- First rib of an aircraft's wing, between the printed middle section and the skins. It ties the wing's shell to the spar.
- Datum: trailing edge on the chord line; x forward, z up.
- Section: chord 318, about 54 deep, flat underside; skins 0.9 thick, glue line 0.08.
- Spar: 24 mm carbon tube at x 172, z 16.5, bonded here.
- The middle section has a 5 mm peg, 3 long, at x 60, z 5.
- Servo lead passes near x 125, z 11. Aerial leads and two 3 mm hoses pass between x 210 and 226, near z 17.
- Load: 5 N m of twist at 30 m/s.
- Damp air, -20 to +50 °C.
- 240 a year, two per aircraft.

The rib is flat, so I laser-cut it from 3 mm plywood and seal it against damp. Plywood bonds well to the skins and to the tube, and needs no tool.

The outline follows the wing section, 0.98 mm inside for skin and glue. It stops 14 mm short of the trailing edge, where the section gets thin.

The spar hole is 24.2, which leaves a glue line round the tube. A 5.2 hole takes the peg and sets the rib's angle while the glue cures. If the peg carried the whole twist, it would see 5 / 0.113 = 44 N, or 3 MPa of bearing in the plywood.

Leads and hoses get two rounded slots: 40 × 16 behind the spar and 83 × 22 ahead of it. The front one is longer than its leads and hoses need, which saves a little weight. Between the spar hole and the front slot 8.4 mm of wood remains.

The model, in build123d:

```python
"""Centre rib root, drawn flat: x forward from the trailing edge, y up from the chord line (the brief's z), z through the thickness.

In PLAN and in the functions, y is the distance along the span from the aircraft's middle, and z is up.
"""

import math
from build123d import *

BOND = 0.08
ROOT = 94
JOINT = 572
PLAN = [(0, 321, 47), (286, 312, 44.5), (572, 303, 42), (700, 298, 41), (800, 289, 40), (900, 277, 38.3),
        (1000, 260, 36), (1100, 239, 33), (1197, 212, 29.3), (1275, 186, 25.6)]  # y, chord, height
SKIN, CREST, WEDGE, BACK_SLOPE, BELLY_SLOPE = 0.9, 0.3, 80, 0.232, 0.03
SPAR_X = 172
SPAR_Z = 16.5
CENTRE_SPAR_D = 24
OUTER_SPAR_D = 19.9
RIB_THICK = 3
HINGE_RIB = 885
ROOT_PEG = (60, 5, 5)
LEAD_WAY, COAX_WAY = (125, 11), (218, 17)
WEB_X = 84
WEB_THICK = 1.5
HINGE_X = 72
HINGE_Z = 7
HINGE_ROD = 3


def steps(a, b, count):
    return [a + (b - a) * k / count for k in range(count + 1)]


def between(rows, at):
    """The row at `at`, on curves that pass through the given rows and never overshoot them."""
    k = min(max(sum(r[0] <= at for r in rows) - 1, 0), len(rows) - 2)

    def slope(i, c):
        p, q = ((rows[j + 1][c] - rows[j][c]) / (rows[j + 1][0] - rows[j][0]) for j in (max(i - 1, 0), min(i, len(rows) - 2)))
        return 2 * p * q / (p + q) if p * q > 0 else 0
    h = rows[k + 1][0] - rows[k][0]
    return [blend(rows[k][c], h * slope(k, c), rows[k + 1][c], h * slope(k + 1, c), (at - rows[k][0]) / h) for c in range(1, len(rows[0]))]


def blend(a, rise_a, b, rise_b, t):
    return (1 + 2 * t) * (1 - t) ** 2 * a + t * (1 - t) ** 2 * rise_a + t * t * (3 - 2 * t) * b + t * t * (t - 1) * rise_b


def curve(points):
    return Edge.make_spline([Vector(p) for p in points], parameters=list(range(len(points))))


def outline(a, b):
    """A closed wire: out along the points a, and back along the points b."""
    gaps = [Edge.make_line(p, q) for p, q in ((a[-1], b[-1]), (b[0], a[0])) if (Vector(p) - Vector(q)).length > 1e-6]
    return Wire([curve(a), curve(b[::-1]), *gaps])


def foil_z(x, chord, high, side):
    """Height of the upper (1) or lower (-1) surface: round nose, straight back, flat underside."""
    back, crest, wedge = max(chord - x, 0), chord * (1 - CREST), min(WEDGE, 0.38 * chord)
    if side < 0:
        return -(SKIN + BELLY_SLOPE * min(1, 0.4 + high / 45) * x) * (1 - math.exp(-back / 14)) ** 0.5
    slope = min(BACK_SLOPE, 1.2 * high / crest)
    if x <= wedge:
        return SKIN + slope * x
    if x <= crest:
        return blend(SKIN + slope * wedge, slope * (crest - wedge), high, 0, (x - wedge) / (crest - wedge))
    round_nose = (1 - (1 - back / (chord - crest)) ** 2) ** 0.5
    return high * round_nose * (0.75 + 0.25 * round_nose)


def foil(chord, high, side, aft=0.0, inset=0.0, y=0.0):
    """Points from the leading edge to x = aft, `inset` under the surface."""
    points = [Vector(chord - inset, y, 0)]
    for s in steps(0, 1, 22)[1:]:
        x = chord - (chord - aft) * s * s
        z = foil_z(x, chord, high, side)
        slope = math.atan2(abs(z) - abs(foil_z(x + 0.01, chord, high, side)), 0.01)
        points.append(Vector(x - inset * math.sin(slope), y, z - side * inset * math.cos(slope)) if s < 1 else Vector(x, y, z - side * inset / math.cos(slope)))
    return points


def wing_side(y, side, aft=0.0, inset=0.0):
    return foil(*between(PLAN, abs(y)), side, aft, inset, y)


y = ROOT

outer, chord = y > JOINT, between(PLAN, y)[0]
aft = WEB_X + WEB_THICK if outer else 14
with BuildPart() as plate:
    with BuildSketch():
        add(Face(outline(*([(p.X, p.Z, 0) for p in wing_side(y + RIB_THICK, side, aft, SKIN + BOND)] for side in (-1, 1)))))
        with Locations((SPAR_X, SPAR_Z)):
            Circle(((OUTER_SPAR_D if outer else CENTRE_SPAR_D) + 0.2) / 2, mode=Mode.SUBTRACT)
        with Locations(LEAD_WAY):
            SlotOverall(40, 16, rotation=5, mode=Mode.SUBTRACT)
        if chord > 270:
            with Locations((COAX_WAY[0] + (chord - 270) / 3, COAX_WAY[1] - 1)):
                SlotOverall(chord - 235, 22, mode=Mode.SUBTRACT)
        if y == ROOT:
            with Locations(ROOT_PEG[:2]):
                Circle(ROOT_PEG[2] / 2 + 0.1, mode=Mode.SUBTRACT)
        if y == HINGE_RIB:
            with Locations((HINGE_X + 10, HINGE_Z)):
                SlotCenterToCenter(20, 11)
            with Locations((HINGE_X, HINGE_Z)):
                Circle((HINGE_ROD + 0.2) / 2, mode=Mode.SUBTRACT)
    extrude(amount=RIB_THICK, dir=(0, 0, 1))

result = plate.part
```
